Each thickness sensor in the coating chamber rides on an upright post, and users slide and turn it there by hand. Please design the post; two per machine, 60 a year.

z=0 is the post's foot. It stands in a block with a Ø8.5 hole, 8 mm high, and an M4 set screw bears on it at z4. The sensor's arm has a block 18 mm high with a reamed Ø8 bore and its own set screw. Its centre works between z49 and z99.

Beside the post a cable plug rises to z14, and its lead needs the space up to z40. The arm must never drop lower than that, even if its screw is left loose.

The sensor and arm weigh about 0.2 kg. Allow for a hand pushing sideways at the top with 20 N. It lives in vacuum and gets scoured clean.

A loose arm has to stop by itself at z40, so the post gets a shoulder there. Below it the post is Ø8.46 and fits the foot's hole. Above it is Ø7.96 and slides in the arm's reamed bore. The step is small, but it still catches the bore's edge by 0.23 mm all round, enough for a 0.2 kg arm, and no separate collar is needed.

It is 105 mm long. With the arm at its highest, the post still fills 15 of the block's 18 mm and reaches past the set screw.

A 20 N push at the top bends it most where it leaves the foot, at z8: 20 x 97 / 59 = 33 MPa, far below what 304 bears.

It is turned from 304 bar with the free end on a tailstock, because a bar this slender would spring away from the tool. Both ends are chamfered to enter their bores, and it is ground to slide in the arm's reamed bore, then polished for cleaning.

The model, in FreeCAD:

```python
"""Sensor post."""

import FreeCAD as App
import Part
from FreeCAD import Vector

POST_D = 8
POST_FIT = 0.04  # posts and rods are ground to slide in reamed holes
POST_R = (POST_D - POST_FIT) / 2
SENSOR_POST_L = 105
POST_BUTT_D, POST_BUTT_L = 8.5, 40  # the shoulder keeps the cross block off the lead's plug


def turned(*profile):
    """Revolves a profile of (diameter, z) about z."""
    points = [Vector(d / 2, 0, z) for d, z in profile]
    face = Part.Face(Part.makePolygon(points + points[:1]))
    return face.revolve(Vector(0, 0, 0), Vector(0, 0, 1), 360)


butt, top = POST_BUTT_D - POST_FIT, SENSOR_POST_L
post = turned(
    (0, 0),
    (butt - 1, 0),
    (butt, 0.5),
    (butt, POST_BUTT_L),
    (2 * POST_R, POST_BUTT_L),
    (2 * POST_R, top - 0.5),
    (2 * POST_R - 1, top),
    (0, top),
)

result = post
Part.show(result)
```
